- Closes the tip of a drone's canard and hinders the air from flowing round it from below to above.
- Datum: x aft from the nose, z up from the ground.
- It joins a flat tip rib, 3 mm plywood: a Clark Y section of 290 mm chord, 3 degrees nose-up, about 34 mm thick. The line of its flat underside starts at (22, 256), and the leading edge lies 10 mm above that point. The elevator moves inboard of that rib, but its torque tube turns in a plastic bush, 8 mm outside, which is open and flush in the rib's outer face at (232, 255). Two windows and the spar's sleeve also open there.
- The outer face must be smooth.
- Loads: side wind, and knocks when the canard half is carried or stood on its tip.
- Nothing limits it outboard or above. Below, keep 150 mm over the ground for tall grass.
- Two per aircraft, 400 a year. Rain and sun.

A plate that only blocks tip flow wants height above and below the section, and little mass, because it sits far out at the nose. I cut it from 1.5 mm birch plywood by laser and paint it. Foam of that thickness would break at the first knock.

It stands about 27 mm above the section's highest point and 18 mm below the underside there. It starts 14 mm ahead of the leading edge and sweeps back some 70 mm past the trailing edge, about 375 mm in all. The lowest corner is near z = 200, well above the grass.

The front and top are one smooth curve. The lower edge bends through a 120 mm radius and the rear point is rounded by 2 mm, so it does not splinter or cut hands.

There are no holes. The plate is glued to the wood of the rib's outer face in a jig, which keeps the outside smooth. A ring 3 mm wide round the elevator's bush stays free of glue, because glue that runs into the bush can lock the elevator. A flat, symmetrical sheet fits left and right.

The model, in OpenSCAD:

```openscad
// Endplate.

$fn = 96;

SKIN_PLY = 1.5;
ENDPLATE_FRONT = [[45, 237], [21, 247], [8, 271], [19, 294], [45, 307], [90, 313], [170, 304], [250, 288], [342, 265]];
ENDPLATE_BACK = [[386, 198], [278, 222]];

function unit(v) = v / norm(v);

// Slope at a of the cubic through four points, by chord length
function end_slope(a, b, c, d) =
    let (
        h0 = norm(b - a), h1 = norm(c - b), h2 = norm(d - c),
        s0 = (b - a) / h0, s1 = (c - b) / h1, s2 = (d - c) / h2,
        q0 = (s1 - s0) / (h0 + h1),
        q1 = (s2 - s1) / (h1 + h2)
    )
    s0 - h0 * q0 + h0 * (h0 + h1) * (q1 - q0) / (h0 + h1 + h2);

// Slopes from point i on that keep the curvature continuous
function slopes(p, last, i, c, g) =
    i == len(p) - 1 ? [last] :
    let (
        h0 = norm(p[i] - p[i - 1]),
        h1 = norm(p[i + 1] - p[i]),
        rhs = 3 * (h1 / h0 * (p[i] - p[i - 1]) + h0 / h1 * (p[i + 1] - p[i])),
        q = 2 * (h0 + h1) - h1 * c,
        ci = h0 / q,
        gi = (rhs - h1 * g) / q,
        rest = slopes(p, last, i + 1, ci, gi)
    )
    concat([gi - ci * rest[0]], rest);

// Smooth curve through all points of p
function spline(p, steps = $fn / 4) =
    let (
        n = len(p) - 1,
        first = end_slope(p[0], p[1], p[2], p[3]),
        last = -end_slope(p[n], p[n - 1], p[n - 2], p[n - 3]),
        m = concat([first], slopes(p, last, 1, 0, first))
    )
    concat(
        [for (i = [0 : n - 1], k = [0 : steps - 1])
            let (u = k / steps, w = 1 - u, h = norm(p[i + 1] - p[i]))
            p[i] * (1 + 2 * u) * w * w + p[i + 1] * u * u * (3 - 2 * u)
                + h * (m[i] * u * w * w - m[i + 1] * u * u * w)],
        [p[n]]
    );

// Arc of radius r that rounds corner p between its neighbours a and b
function fillet(a, p, b, r, steps = $fn / 4) =
    let (
        u = unit(a - p),
        v = unit(b - p),
        half = acos(u * v) / 2,
        centre = p + unit(u + v) * r / sin(half),
        start = p + u * r / tan(half) - centre,
        from = atan2(start[1], start[0]),
        sweep = -sign(cross(u, v)) * (180 - 2 * half)
    )
    [for (k = [0 : steps])
        let (t = from + sweep * k / steps)
        centre + r * [cos(t), sin(t)]];

module shape() {
    front_end = ENDPLATE_FRONT[len(ENDPLATE_FRONT) - 1];
    polygon(concat(
        spline(ENDPLATE_FRONT),
        fillet(front_end, ENDPLATE_BACK[0], ENDPLATE_BACK[1], 2),
        fillet(ENDPLATE_BACK[0], ENDPLATE_BACK[1], ENDPLATE_FRONT[0], 120)
    ));
}

module plate() {
    rotate([90, 0, 0])
        linear_extrude(height = SKIN_PLY, center = true)
            shape();
}

plate();
```
